- The fixed friction face of a spring-applied holding brake in a servo motor.
- Datum: the friction face.
- A lining ring, 65 mm outside and 52 inside, presses on it with 462 N. At a friction of 0.4 that puts 5.4 N m on the plate.
- It rests on three spacers, 6.4 mm in diameter, on a 72.6 mm circle at 30°, 150° and 270°. M4 screws pass through plate and spacers.
- A toothed hub of 28.8 mm diameter turns in its middle.
- Room: 84 mm across, and 8 mm behind the datum, of which the screw heads take 4.
- The face must be flat, since the brake's air gap is only 0.25 mm.
- Dry, with lining dust; 6,000 a year.

Between three supports the plate works as three short beams. Each carries 154 N over 63 mm on a section of 19 × 2.8 mm, which gives about 50 MPa, well inside what S235 stands. With 2.8 mm of plate and 4 mm of screw head it also stays inside the 8 mm.

The disc is blanked at 80 mm with a 42 mm bore. That clears the hub by 6.6 mm all round and leaves 5 mm of plate inside the lining.

The 4.5 mm screw holes come within 1.45 mm of the rim. Punched there, the edge would bulge, so they are drilled in a jig. The blank is pressed flat before drilling, since a grinder's magnetic chuck only holds a bow down and lets it spring back. Both faces are ground last, which gives the lining a flat track.

CAD program (build123d, mm):

```python
"""Brake plate."""

import math
from build123d import *

CLEARANCE = {3: 3.4, 4: 4.5, 5: 5.5}
BRAKE_D = 80
BRAKE_PCD = 72.6
BRAKE_ANGLES = (30, 150, 270)
PLATE_T = 2.8
PLATE_BORE = 42
LOW = (Align.CENTER, Align.CENTER, Align.MIN)


def polar(radius, angle):
    return radius * math.cos(math.radians(angle)), radius * math.sin(math.radians(angle))


def circle_of(diameter, angles):
    return [polar(diameter / 2, a) for a in angles]


BRAKE_HOLES = circle_of(BRAKE_PCD, BRAKE_ANGLES)

with BuildPart() as plate:
    Cylinder(BRAKE_D / 2, PLATE_T, align=LOW)
    Hole(PLATE_BORE / 2)
    with Locations(*BRAKE_HOLES):
        Hole(CLEARANCE[4] / 2)

result = plate.part
```
